On a multicopter's landing legs, tubes of 20 mm diameter, brackets for the tank, the batteries and the spray booms are each held by a removable outer half that closes round the leg. Seen from the leg's axis, every bracket stops 0.5 mm short of the middle and takes two M4 screws for each outer half, 14.5 mm either side, and at the booms two halves sit one above the other at 20 mm centres. The tank's bracket pulls hardest, with 5.9 N m or about 0.4 kN away from the leg; each craft has twelve halves, 2,400 a year, outdoors and in spray mist.

One shape serves all three kinds of bracket, so 2,400 a year run through the same jig and a workshop stocks a single spare. It is milled from 6061, which stands spray mist and needs no mould or die.

The cap is 38 mm wide and 12 mm tall along the leg. At the booms' 20 mm spacing that leaves 8 mm between two of them.

Its seat has the tube's own diameter, 20 mm, so it bears all round its arc. The flat faces stop 0.5 mm short of the leg's middle. With the bracket's 0.5 mm, a 1 mm gap remains, and the screws always pull on the tube before the halves meet.

Over the crown of the tube the metal is 3 mm thick. The two 4.5 mm screw holes leave 2.25 mm of wall beside the seat. The outer face is flat, so the screw heads lie square on it.

The model, in FreeCAD:

```python
"""Clamp cap."""

import FreeCAD as App
import Part
from FreeCAD import Vector

CLEAR = {3: 3.4, 4: 4.5, 5: 5.5}  # clearance holes
MINUS_X = Vector(-1, 0, 0)
BOTH = (1, -1)

TUBE_D = 20
CAP_W, CAP_H, CAP_T, CAP_GAP, CAP_SCREW_Y = 38, 13, 12, 0.5, 14.5  # split clamps on the legs


def cap_holes(height):
    return [Part.makeCylinder(CLEAR[4] / 2, height, Vector(height, y * CAP_SCREW_Y, 0), MINUS_X) for y in BOTH]


def half_clamp(height):
    block = Part.makeBox(height - CAP_GAP, CAP_W, CAP_T, Vector(CAP_GAP, -CAP_W / 2, -CAP_T / 2))
    corners = [
        e for e in block.Edges
        if abs(e.CenterOfMass.x - height) < 1e-6 and abs(e.CenterOfMass.z) < 1e-6
    ]
    block = block.makeFillet(1, corners)
    tube = Part.makeCylinder(TUBE_D / 2, CAP_T + 2, Vector(0, 0, -CAP_T / 2 - 1))
    return block.cut(tube)


height = CAP_H

half = half_clamp(height)
for hole in cap_holes(height):
    half = half.cut(hole)

result = half
Part.show(result)
```
